On a 60 mm pin, a spherical bearing must stay centred between a cast boss and the pin's head, whose faces are 118 mm apart. The bearing's inner ring is 44 wide, and its side faces are 67 mm across. A cylinder's eye, 116 mm wide, surrounds the bearing with an opening of at least 82 mm; it swings about 26 degrees and may tilt slightly, and nothing on the pin may touch it. The pin carries the cylinder's pull, so only small sideways forces reach the piece that fills each gap. The place is damp. Each machine has one such piece on either side of the bearing, so 800 are used a year.

The gap on each side is (118 − 44) / 2 = 37 mm, and a plain ring fills it. I saw it from S355 precision tube and zinc plate it, which at this size beats turning a ring from solid bar.

The tube is 70 across with a 4.5 mm wall. Its 61 mm bore slips over the pin with 1 mm to spare, and its end covers almost all of the inner ring's side face, which is 67 across. Outside, 6 mm remain all round to the eye's opening, so the eye can tilt without rubbing on the tube. The boss and the pin's head limit it sooner: the eye has (118 − 116) / 2 = 1 mm on each side, which at the boss's rim, some 65 mm out, allows about 0.9 degrees. The length is what counts: both pieces are cut to the same 37 mm, with square ends, to keep the cylinder's pull in the middle of the stack and that 1 mm open on both sides of the eye.

The model, in OpenSCAD:

```openscad
// Pin spacer.

$fn = 192;

BALANCER_Y = -310;
PIVOT_FACE = -251;
SWIVEL_WIDTH = 44;

// across, wall, length
d = 70;
wall = 4.5;
length = PIVOT_FACE - BALANCER_Y - SWIVEL_WIDTH / 2;

eps = 0.5;

// A tube, by diameters.
module sleeve(inner, outer, z0, z1) {
    translate([0, 0, z0])
        difference() {
            cylinder(d = outer, h = z1 - z0);
            translate([0, 0, -eps])
                cylinder(d = inner, h = z1 - z0 + 2 * eps);
        }
}

sleeve(d - 2 * wall, d, 0, length);
```
